Each arm of a drone's camera yoke is an open trough holding a bearing or motor and its leads. A lid closes it. The same lid must fit the opposite arm, which is this one turned half a turn about y. Origin: where the pitch and roll axes cross; x outward, y rearward, z up, mm.
- Arm outline from the side: a 24 mm circle round the pitch axis, with a 17 mm wide band back to y 33.9.
- Its rim lies at x 30.5 as far as y 18, then slopes in to x 19.5 at y 33.9.
- The round pocket is 21.2 across inside.
- One M2 thread at y 14, z 3; its boss ends at x 28.8.
- Three M2 screw heads stand in the pocket, 4 mm across and centred 7.5 mm from the pitch axis, at y -7.5, z 0 and at y 3.75, z ±6.5. They reach x 30.2.
- Leads lie as high as x 30.3 and enter the pocket from the rear. They pass the boss below z -0.4.
- The trough's rear end is open from its floor at x 16.5 to the rim, 14 mm wide. Behind it, from y 34.3, stands the roll housing, 33 mm across round the roll axis.
- No flight load, only handling. Dust and showers.
- 3,000 a year, removable for repair.

A lid with a bend, a spigot and a screw well, 3,000 times a year, is a moulding. I use PA6-GF30, which stays stiff at 1.3 mm.

The lid follows the rim, flat over the round end and then sloping in with the arm, and copies the arm's outline. That outline is symmetrical above and below, so the other arm and its lid look the same when turned over.

One screw is enough because a spigot does the locating. It is a ring 21 mm across and 1.2 mm deep, with 0.1 mm of play in the round pocket. It stops at y 7, so the leads can enter from the rear without being pinched.

At the screw, a well reaches down to the boss at x 28.8 and leaves 1.2 mm under the head. The 4.5 mm counterbore sinks a 1.6 mm high head 0.2 mm below the surface, so nothing catches. The rounded end has a 0.5 mm chamfer outside.

A lid that stopped flush with the arm would not close the trough's rear end: a gap of 3 by 14 mm would stay open to dust and spray. So the lid runs on past the arm and turns in there with a lip 1.3 mm thick, from y 34.1 to 35.4 and in to x 17. That clears the roll housing by 0.5 mm, and the slit that is left lets water out.

CAD program (build123d, mm):

```python
"""Side cap."""

import functools
from build123d import *

UP = (Align.CENTER, Align.CENTER, Align.MIN)
WALL = 1.3
M2_CLEAR = 2.4
BARREL_D = 24
CAP_X = 30.5
BARREL_FLOOR = 1.4
YOKE_H, YOKE_KNEE, YOKE_HEEL = 17, 18, 19.5
HUB_FRONT = 28.9
HUB_T = 5
HUB_BACK = HUB_FRONT + HUB_T
CAP_SCREW, CAP_SEAT = (14, 3), 30
CAP_LIP_X, CAP_LIP_Y = 17, HUB_BACK + 0.2  # clear of the roll housing and of the arm's end


def yoke_side(x, inset=0.0):
    """The keyhole outline of an arm seen along the pitch axis, at x."""
    with BuildSketch(Plane.YZ.offset(x)) as outline:
        Circle(BARREL_D / 2 - inset)
        Rectangle(HUB_BACK + 3 * inset, YOKE_H - 2 * inset, align=(Align.MIN, Align.CENTER))
    return outline.sketch


def yoke_slab(corners):
    with BuildPart() as slab:
        with BuildSketch():
            Polygon(*corners, align=None)
        extrude(amount=BARREL_D, both=True)
    return slab.part


def yoke_rim(shift=0.0):
    """The outer line of an arm in plan, on which its cap lies."""
    slope = (CAP_X - YOKE_HEEL) / (HUB_BACK - YOKE_KNEE)
    return [(CAP_X + shift, -BARREL_D), (CAP_X + shift, YOKE_KNEE + 0.3 * shift), (YOKE_HEEL + shift * 1.2 - 6 * slope, HUB_BACK + 6)]


@functools.cache
def make_side_cap():
    with BuildPart() as cap:
        extrude(yoke_side(CAP_X + WALL), amount=YOKE_HEEL - 1 - CAP_X - WALL)
        with BuildSketch(Plane.YZ.offset(CAP_X + WALL)):  # runs on past the arm
            Rectangle(CAP_LIP_Y + WALL, YOKE_H, align=(Align.MIN, Align.CENTER))
        extrude(amount=CAP_LIP_X - CAP_X - WALL)
        add(yoke_slab(yoke_rim() + yoke_rim(WALL)[::-1]), mode=Mode.INTERSECT)
        chamfer(cap.edges().filter_by(GeomType.CIRCLE).group_by(Axis.X)[-1], 0.5)
        with BuildSketch():  # lip behind the trough's open end
            with Locations((CAP_LIP_X, CAP_LIP_Y)):
                Rectangle(YOKE_HEEL - CAP_LIP_X, WALL, align=(Align.MIN, Align.MIN))
        extrude(amount=YOKE_H / 2, both=True)
        with BuildSketch(Plane.YZ.offset(CAP_X)):  # spigot
            Circle(BARREL_D / 2 - BARREL_FLOOR - 0.1)
            Circle(BARREL_D / 2 - BARREL_FLOOR - 1, mode=Mode.SUBTRACT)
            with Locations((7, 0)):
                Rectangle(10, BARREL_D, align=(Align.MIN, Align.CENTER), mode=Mode.SUBTRACT)
        extrude(amount=-1.2)
        with Locations(Plane.YZ.offset(CAP_SEAT)):  # screw well
            with Locations((*CAP_SCREW, -1.2)):
                Cylinder(3.3, CAP_X - CAP_SEAT + 1.2, align=UP)
                Cylinder(M2_CLEAR / 2, 5, align=UP, mode=Mode.SUBTRACT)
            with Locations(CAP_SCREW):
                Cylinder(2.25, 5, align=UP, mode=Mode.SUBTRACT)
    return cap.part


result = make_side_cap()
```
